Zero-setting cartridges on a robot can be changed by dealers, and sit on aluminium that would dent under their shoulders. This piece goes between.

- The cartridge has an M10 thread and a shoulder of Ø14.
- Its shoulder must stand 29 mm from the notched face that its pin feels. The machined aluminium flat lies 27 mm from that face; at one of the four places it lies 14 mm from it, and a Ø14 sleeve 13 mm long makes up the rest.
- The flat is 45 × 20 mm with round ends. At one place its cast pad is only 44 mm long; where the Ø14 sleeve stands, the flat is milled 3 mm deep into a round housing of Ø128, and is only 38.7 mm long. Besides the M10 thread it has two M3 threads, 17 mm to either side, so that the piece stays put when the cartridge is out.
- Spatter, water jets, no paint under the shoulder.
- Four in each robot, 1,600 a year.

It must be hard enough for a steel shoulder, keep its thickness and not rust without paint. Stainless 304 sheet of 2 mm does all three and makes up the difference between 27 and 29 mm without machining. Laser cutting and tumbling finish it.

The outline is a slot shape of 44 × 16 mm, which has no corners to catch a sleeve. It lies inside the milled flat at two places and ends flush with it at a third. On the round housing its ends reach 2.6 mm past the flat, up to 0.9 mm clear of the metal. The Ø14 sleeve and both screw holes still lie over the flat there, but a bead of sealant must close the two gaps, so that they neither catch nor hold water. The middle hole is Ø10.4: the cartridge's thread passes freely and finds its place in the aluminium, while the Ø14 shoulder, with its chamfer of 0.3 mm, still bears on a ring 1.5 mm wide. Two Ø3.4 holes, 34 mm apart, take the M3 screws, with 3.3 mm of metal left at each end.

The model, in build123d:

```python
"""Gauge plate."""

import math
from functools import cache
from build123d import *

GAUGE_THREAD = 10
GAUGE_PLATE = (44, 16, 2)
GAUGE_SCREWS = 34
CLEARANCE = {3: 3.4, 4: 4.5, 5: 5.5, 6: 6.6, 8: 9, 10: 11}
CUT = Mode.SUBTRACT


def polar(r, angle):
    return r * math.cos(math.radians(angle)), r * math.sin(math.radians(angle))


def ring(d, count, start=0):
    return [polar(d / 2, start + k * 360 / count) for k in range(count)]


@cache
def make_gauge_plate():
    length, width, thick = GAUGE_PLATE
    with BuildPart() as plate:
        with BuildSketch():
            SlotOverall(length, width)
            Circle(GAUGE_THREAD / 2 + 0.2, mode=CUT)
            with Locations(*ring(GAUGE_SCREWS, 2)):
                Circle(CLEARANCE[3] / 2, mode=CUT)
        extrude(amount=thick)
    return plate.part


result = make_gauge_plate()
```
